A folding drone arm turns on this post, which also ties the frame's two plates together at a clear distance of 36 mm. The arm's aluminium knuckle has an 8 mm bore and swings up to 80 degrees by hand, a few times a day, in dust. From the lower plate's inner face as zero, an M4 screw enters 5.5 mm from below, and an M4 stud enters 6 mm from above, at 36 mm. In flight the arm tries to prise the plates apart with about 470 N. We need 200 a year.

Two jobs set the shape: a smooth journal for the knuckle, and an exact distance between the plates. A plain cylinder 36 mm long does both. It is turned from stainless 303, which machines easily and needs no coating that would wear off in the bore.

The outside is ground to 7.95 mm, which leaves 0.05 mm in the 8 mm bore. That is free enough to turn by hand, with little tilt.

Each end has a blind M4 thread 8 mm deep, more than the 6 mm that the longer screw uses. The pilots go 10.1 mm deep, so nearly 16 mm in the middle stays solid. The 470 N pull gives about 53 MPa on an M4 thread's stress area (8.8 mm²) and far less in the post. Chamfers of 0.4 mm help the knuckle on and leave flat end faces for the plates.

CAD program (OpenSCAD, mm):

```openscad
// Pivot post.

$fn = 96;

THREAD_D = 4;
PITCH = 0.7;
PLATE_GAP = 36;
THREAD_DEPTH = 8;
PIVOT_D = 8;
PIVOT_PLAY = 0.05;
CHAMFER = 0.4;
eps = 0.01;


// A blind tapped hole on the axis, going up from its mouth at z = 0, with its pilot running on past the thread.
module blind_thread(d, depth) {
    translate([0, 0, -eps]) {
        cylinder(d = d, h = depth + eps);
        cylinder(d = d - PITCH, h = depth + 3 * PITCH + eps);
    }
}


module post(d) {
    r = d / 2;
    difference() {
        rotate_extrude()
            polygon([
                [0, 0],
                [r - CHAMFER, 0],
                [r, CHAMFER],
                [r, PLATE_GAP - CHAMFER],
                [r - CHAMFER, PLATE_GAP],
                [0, PLATE_GAP]
            ]);
        blind_thread(THREAD_D, THREAD_DEPTH);
        translate([0, 0, PLATE_GAP])
            mirror([0, 0, 1])
                blind_thread(THREAD_D, THREAD_DEPTH);
    }
}


post(PIVOT_D - PIVOT_PLAY);
```
